A drone stands on four separate legs, each splayed 35° from vertical. Please design the leg itself, 160 a year.

Its upper end goes into a metal socket with an 18.1 mm bore. Measure from the socket's floor, down the leg's axis: an M4 bolt crosses at 56 mm, horizontally and square to the plane in which the leg splays. The socket's mouth is at 66 mm, and the axis meets the ground at 636 mm. A rubber foot, glued on the lower end, needs at least 5 mm of rubber under the leg's lowest edge.

In a hard landing the ground pushes up with 123 N, 322 mm outward of the socket's mouth. There is no brace, and the ground may be slippery, so count on no sideways help. The leg must not stay bent after that. It meets wet grass, and crews will replace it in the field.

The worst section is at the socket's mouth: 123 N x 0.322 m = 40 N m. The bore sets the outside at 18 mm. A 1 mm wall gives a section modulus of 215 mm³ and a stress of 184 MPa. 7075-T6 yields near 500 MPa, so the leg springs back. It would take about 335 N on one foot to bend it for good, and a fall onto one leg can do that. The leg is then the cheap piece to replace, with one bolt.

Cut at 622 mm, the tube leaves 14 mm along its axis for the rubber, and over 6 mm under its lowest edge. A 4.2 mm hole passes both walls 56 mm from the upper end. It lies inside the socket, and its axis is square to the bending plane, so both holes sit where bending stress is lowest. Sawing and a drilling jig are all it needs, and anodising guards it against wet grass.

The part in CadQuery (millimetres):

```python
"""Leg tube. z runs up the leg from its lower end, so the socket's floor is at z = LEG_L.
SOCKET_IN, LEG_BOLT_Z and LEG_END are measured up the leg's axis from the drone's underside, which lies 34 mm below the socket's floor."""

import cadquery as cq

LEG_D = 18
LEG_WALL = 1
SOCKET_IN = 37
SOCKET_FLOOR = 3
LEG_BOLT_Z = -22
LEG_BOLT_HOLE = 4.2
LEG_L = 622
LEG_END = SOCKET_IN - SOCKET_FLOOR - LEG_L


def tube(d, wall, length):
    return cq.Workplane("XY").circle(d / 2).circle(d / 2 - wall).extrude(length)


def cross_hole(z):
    return (
        cq.Workplane("XZ", origin=(0, 0, z))
        .circle(LEG_BOLT_HOLE / 2)
        .extrude(LEG_D, both=True)
    )


result = tube(LEG_D, LEG_WALL, LEG_L).cut(cross_hole(LEG_BOLT_Z - LEG_END))
```
